A gear case on the left of a combat robot needs a lid that also clamps the case to the 6 mm side plate and lets it slide to tension a chain. Take the output shaft's axis as datum, x to the rear, z up. Slots in the side plate call for M8 threads at (-33.5, 60), (55.5, 40) and (55.5, -38). The case has an 84 mm radius about the shaft and 44 mm about the motor at x 81. Its M5 threads are at (-55, ±55), (60, ±55) and (100, ±32.5), its 5 mm dowels at x -77.5 and 118.5. The lid holds a 17 × 40 × 12 bearing, centred 12 mm inside the side plate, which takes 3.8 kN in a shock. Bolt ends project 11 mm from the side plate below z -70. Make one.

The lid lies flat between case and side plate, so everything on its outer face must be sunk. At 18 mm thick it has room for the bearing seat, 12.3 mm deep from the inside, and for six M5 heads in 6 mm counterbores from the outside. The extra 0.3 mm is the shaft's end play: both bearings slide in their seats, and each stops the shaft one way.

The M8 threads run through the full thickness, so a bolt can grip two diameters of aluminium. Below z -66 the outer face is cut back 12 mm to slide past the projecting bolt ends; 6 mm remains there to close the case.

In 6061-T6 the seat sees 3,800 / (40 × 12) = 8 MPa. Dowel holes of 5.05 mm slip over the case's pins and line up both bearings. The plate is milled in two set-ups, one for each face.

The part in build123d (millimetres):

```python
"""Left slide plate.

The finished part has its origin on the shaft's axis, in the face that lies on the side plate: x to the rear, y down, z into the case.
"""

from math import acos, cos, degrees, radians, sin
from build123d import *

CLEAR = {3: 3.4, 4: 4.5, 5: 5.5, 6: 6.6, 8: 9, 12: 12.5}
LEAD_IN = 0.5
SHAFT_X = -294.5
SHAFT_Z = -27
SLOTS = [(-332, 33), (-246, 13), (-246, -65)]
SLOT_BOLTS = [(x + along, z) for (x, z), along in zip(SLOTS, (4, 7, 7))]
MODULE = 1.5
PINION_TEETH = 18
GEAR_TEETH = 90
CENTRES = MODULE * (PINION_TEETH + GEAR_TEETH) / 2
CASE_R, CASE_END_R, CASE_WALL = 84, 44, 13
SLIDE_T = 18
REBATE_Z, REBATE_DEEP = -66, 12  # clears the bolt ends on the side plate
CASE_SCREWS = [(x, s * y) for x, y in ((-55, 55), (60, 55), (100, 32.5)) for s in (-1, 1)]
COUNTERBORE_D = 9.5
COUNTERBORE_DEEP = 6
DOWELS = [(-CASE_R + CASE_WALL / 2, 0), (CENTRES + CASE_END_R - CASE_WALL / 2, 0)]
DOWEL_FREE = 5.05
SHAFT_BEARING = (17, 40, 12)  # 6203
SHAFT_RELIEF_D = 32
SHAFT_FLOAT = 0.3
LOW = (Align.CENTER, Align.CENTER, Align.MIN)


def polar(r, angle, about=(0, 0)):
    return (about[0] + r * cos(radians(angle)), about[1] + r * sin(radians(angle)))


def rims(part, diameter, *heights):
    """The round edges of that diameter at those heights."""
    return [e for e in part.edges().filter_by(GeomType.CIRCLE) if abs(e.radius - diameter / 2) < 1e-4 and any(abs(e.arc_center.Z - z) < 1e-4 for z in heights)]


def case_outline(inset=0):
    """The gearbox seen along its shafts: two arcs and their tangents."""
    big, small = CASE_R - inset, CASE_END_R - inset
    lean = degrees(acos((big - small) / CENTRES))
    with BuildSketch() as outline:
        with BuildLine():
            ThreePointArc(polar(big, lean), (-big, 0), polar(big, -lean))
            ThreePointArc(polar(small, -lean, (CENTRES, 0)), (CENTRES + small, 0), polar(small, lean, (CENTRES, 0)))
            for side in (-1, 1):
                Line(polar(big, side * lean), polar(small, side * lean, (CENTRES, 0)))
        make_face()
    return outline.sketch


def slide_threads(side):
    return [(x - SHAFT_X, side * (z - SHAFT_Z)) for x, z in SLOT_BOLTS]


def slide_plate(side):
    with BuildPart() as plate:
        extrude(case_outline(), SLIDE_T)
        Hole(SHAFT_RELIEF_D / 2)
        with Locations((0, 0, SLIDE_T)):
            Hole(SHAFT_BEARING[1] / 2, SHAFT_BEARING[2] + SHAFT_FLOAT)
        chamfer(rims(plate, SHAFT_BEARING[1], SLIDE_T), LEAD_IN)
        with Locations(*slide_threads(side)):
            Hole(8 / 2)
        with Locations(*DOWELS):
            Hole(DOWEL_FREE / 2)
        with Locations(*CASE_SCREWS):
            Hole(CLEAR[5] / 2)
            Hole(COUNTERBORE_D / 2, COUNTERBORE_DEEP)
        with Locations((0, side * (REBATE_Z - CASE_R / 2), 0)):
            Box(2 * CASE_R, CASE_R, REBATE_DEEP, align=LOW, mode=Mode.SUBTRACT)
    return plate.part


with BuildPart() as plate:
    mirror(slide_plate(1), Plane.XZ)

result = plate.part
```
